Each of the two cabinet doors on a floor-standing machine turns on an upright axis between two of these brackets, one below and one above, 575 mm apart. The bracket sits against the flat underside of a 50 mm square steel frame rail, whose long edges are rounded to 8 mm and whose ends are welded all round to the frame's legs. The pivot axis lies 17 mm before the rail's front face, 10 mm behind the cabinet's front plane, and 7 mm inboard of a frame leg and its foot. The pivot is a bought shoulder screw with a 6 mm shoulder and an M5 thread 5 mm long. A door weighs 4 kg, with its centre 220 mm from the axis; the lower bracket takes all the weight. We need 800 a year, for indoor use.

The bracket is a small flat plate, laser-cut from 5 mm S235, tapped M5 and welded under the rail. Five millimetres takes the pivot's whole thread, about six turns.

Around the thread the plate ends 6.5 mm from the axis. That keeps the front edge 3.5 mm behind the cabinet's front plane. Inboard there is room, so it runs 18 mm that way and is 24.5 mm wide at the thread. It reaches 45 mm back, which puts 28 mm under the rail for the weld, 20 mm of it on the flat.

The seam between rail and leg fills their corner to about 4 mm. A straight outboard edge would leave it 0.5 mm, and the plate couldn't seat against the rail. So that edge steps in by 6 mm, from 10 mm behind the axis to the rear end. That leaves the seam 6.5 mm, and the plate 18.5 mm of width under the rail.

The door's 40 N act 17 mm before the rail and 25 mm before its flat, where the plate is first held: 1000 N mm on a section modulus of 18.5 x 5²/6 = 77 mm³, or 13 MPa, which is little for S235. The door's tilt adds only 40 x 220/575 = 15 N sideways. The plate is symmetrical in thickness, so turning it over makes the opposite hand.

CAD program (CadQuery, mm):

```python
"""Hinge lug."""

import cadquery as cq

LUG_T = 5

# The outboard edge steps in, clear of the seam between rail and leg
lug = (
    cq.Workplane("XY")
    .polyline([(-18, -6.5), (6.5, -6.5), (6.5, 10), (0.5, 10), (0.5, 45), (-18, 45)])
    .close()
    .extrude(LUG_T / 2, both=True)
)
lug = lug.edges("|Z and (not (<Y or >Y))").fillet(2)
lug = lug.edges("|Z and (<Y or >Y)").fillet(3)
lug = lug.faces(">Z").workplane(origin=(0, 0, 0)).hole(5)

result = lug
```
